Datum: the rear face of a robot's frame plate, at its side edge, level with a conduit's outlet.

- Holds the fixed end of a moving cable conduit, and the sockets where its lines unplug.
- Conduit fitting: M25 thread with a lock nut, axis 63 mm behind the plate, pointing sideways out of the housing. It must come out rearward with its cables attached.
- Sockets: two M17 and one M14, pointing down. The plugs hang 51 mm below their panel, and the leads then bend round into the conduit.
- The frame has two M5 threads, 14 mm in from the edge, 9 mm below and 35 mm above the outlet.
- A rib stands 70 mm in from the edge. The outer cover passes just outside the bracket.
- A drive's round flange, 145 mm across and 10 mm thick, lies on the plate's rear face, its centre 97.7 mm in from the edge and 35 mm below the outlet.
- The conduit tugs lightly at every cycle.
- 150 a year.

The piece needs three faces: one on the frame, one for the conduit and one over the plugs. A single 2 mm 5052 sheet with two bends gives all three.

The conduit's face stands along the housing's side and reaches 110 mm back. Its 25.2 mm hole runs out to the rear edge as a notch. Once the lock nut is slack, the fitting slides out with its leads still in it, and nothing has to be threaded through.

The shelf is 103 mm above the outlet. The plugs take 51 mm of that, which leaves about as much again for the leads to turn into the conduit. The three sockets stand in a row, 28 mm apart, so that fingers reach their nuts. They are 32 mm in from the side, clear of the conduit fitting's inner end. The shelf is 48 mm deep and stays well off the rib.

The foot is 74 mm high and takes both M5 screws, 44 mm apart, against the conduit's tug. It reaches 24 mm in from the side, which leaves 1.9 mm to the drive's flange.

The part in build123d (millimetres):

```python
"""Gland bracket. Stands on the frame plate's rear face, inside the outer cover; the harness unplugs under its shelf and slides out of its notch. From the datum, x runs to the rear, y up and z inward"""

import math
from typing import NamedTuple
from build123d import *

SLOT_Y = 30  # from the robot's middle plane to the frame plate's front face
LEAD_IN = 0.5
PITCH = {3: 0.5, 4: 0.7, 5: 0.8, 6: 1, 8: 1.25, 10: 1.5, 12: 1.75, 16: 2}
CLEAR = {4: 4.5, 5: 5.5, 6: 6.6, 10: 11}


class Holes(NamedTuple):
    """Like holes. Each place is a mouth, with z out of the metal; kind is drill, flat, tap, ream or bore."""

    places: list
    d: float
    depth: float
    kind: str = "drill"
    through: bool = False
    fine: float = 0

    @property
    def pitch(self):
        return self.fine or PITCH[self.d]

    @property
    def pilot(self):
        """Diameter and depth of the drill that goes before a tap or a reamer."""
        if self.kind == "tap":
            return round(self.d - self.pitch + 0.01, 1), self.depth + (0 if self.through else math.ceil(2 * self.pitch))
        return math.floor(2 * self.d - 0.5) / 2 if self.d > 13 else round(self.d - 0.2, 1), self.depth + (0 if self.through else 0.5)


def facing(point, way):
    return Plane(origin=point, z_dir=way).location


def down(z, spots):
    return [Pos(x, y, z) * Rot(180, 0, 0) for x, y in spots]


SHEET, BEND_R = 2, 2
CARRIER_T = 25
AIR_THREAD = 14
GLAND_THREAD = 25
PANEL_PLAY = 0.2  # of a fitting's thread in a bracket
CARRIER_BACK = SLOT_Y + CARRIER_T
GLAND_Y = 118
BRACKET_L, BRACKET_BELOW, BRACKET_SHELF, BRACKET_DEPTH, BRACKET_SCREW_IN, BRACKET_SCREWS = 110, 25, 103, 48, 14, (-9, 35)  # heights over the gland
SHELF_IN = 32
SHELF_PITCH = 28
COUPLING_THREAD = 17
BRACKET_GLAND = Holes(down(0, [(GLAND_Y - CARRIER_BACK, 0)]), GLAND_THREAD + PANEL_PLAY, SHEET)
BRACKET_HOLES = Holes([facing((0, y, BRACKET_SCREW_IN), (-1, 0, 0)) for y in BRACKET_SCREWS], CLEAR[5], SHEET)
SHELF = [facing((GLAND_Y - CARRIER_BACK + k * SHELF_PITCH, BRACKET_SHELF, SHELF_IN), (0, 1, 0)) for k in (-1, 0, 1)]  # air, power, encoder
BRACKET_AIR, BRACKET_COUPLINGS = Holes(SHELF[:1], AIR_THREAD + PANEL_PLAY, SHEET), Holes(SHELF[1:], COUPLING_THREAD + PANEL_PLAY, SHEET)
BELOW = (Align.CENTER, Align.CENTER, Align.MAX)


def sink(*groups):
    """Cuts holes into the part that is being built. Seats and reamed holes get a lead-in."""
    for holes in groups:
        with Locations(*holes.places):
            Cylinder(holes.d / 2, holes.depth, align=BELOW, mode=Mode.SUBTRACT)
            if holes.kind in ("tap", "ream") and not holes.through:
                Cylinder(holes.pilot[0] / 2, holes.pilot[1], align=BELOW, mode=Mode.SUBTRACT)
            if holes.kind in ("ream", "bore"):
                Cone(holes.d / 2, holes.d / 2 + LEAD_IN, LEAD_IN, align=BELOW, mode=Mode.SUBTRACT)


def oblong(x0, x1, y0, y1):
    return [(x0, y0), (x1, y0), (x1, y1), (x0, y1)]


def bend_up(flanges, depth):
    outer = BEND_R + SHEET
    for start, end, before, after in flanges:
        way, length = (end - start).normalized(), (end - start).length
        across = Plane(start, x_dir=(way.Y, -way.X, 0), z_dir=-way)
        with BuildSketch(across) as bend:
            with Locations((0, outer)):
                Circle(outer)
                Circle(BEND_R, mode=Mode.SUBTRACT)
            Rectangle(outer, outer, align=Align.MIN, mode=Mode.INTERSECT)
        extrude(bend.sketch, -length)
        with BuildSketch(across.offset(before)) as leg:
            Polygon(*oblong(BEND_R, outer, outer, depth), align=None)
        extrude(leg.sketch, -(before + length + after))


BEND = BEND_R + SHEET
BRACKET_FLOOR = oblong(BEND, BRACKET_L, -BRACKET_BELOW, BRACKET_SHELF - BEND)
BRACKET_FOOT = [(Vector(BEND, BRACKET_SCREWS[1] + BRACKET_SCREW_IN), Vector(BRACKET_FLOOR[0]), 0, 0)]
BRACKET_TOP = [(Vector(BRACKET_FLOOR[2]), Vector(BRACKET_FLOOR[3]), 0, 0)]
BRACKET_FOOT_DEPTH = 24

with BuildPart() as bracket:
    with BuildSketch():
        Polygon(*BRACKET_FLOOR, align=None)
        with Locations(BRACKET_GLAND.places[0].position):
            Rectangle(BRACKET_L, BRACKET_GLAND.d, align=(Align.MIN, Align.CENTER), mode=Mode.SUBTRACT)
    extrude(amount=SHEET)
    bend_up(BRACKET_FOOT, BRACKET_FOOT_DEPTH)
    bend_up(BRACKET_TOP, BRACKET_DEPTH)
    sink(BRACKET_GLAND, BRACKET_HOLES, BRACKET_AIR, BRACKET_COUPLINGS)

result = bracket.part
```
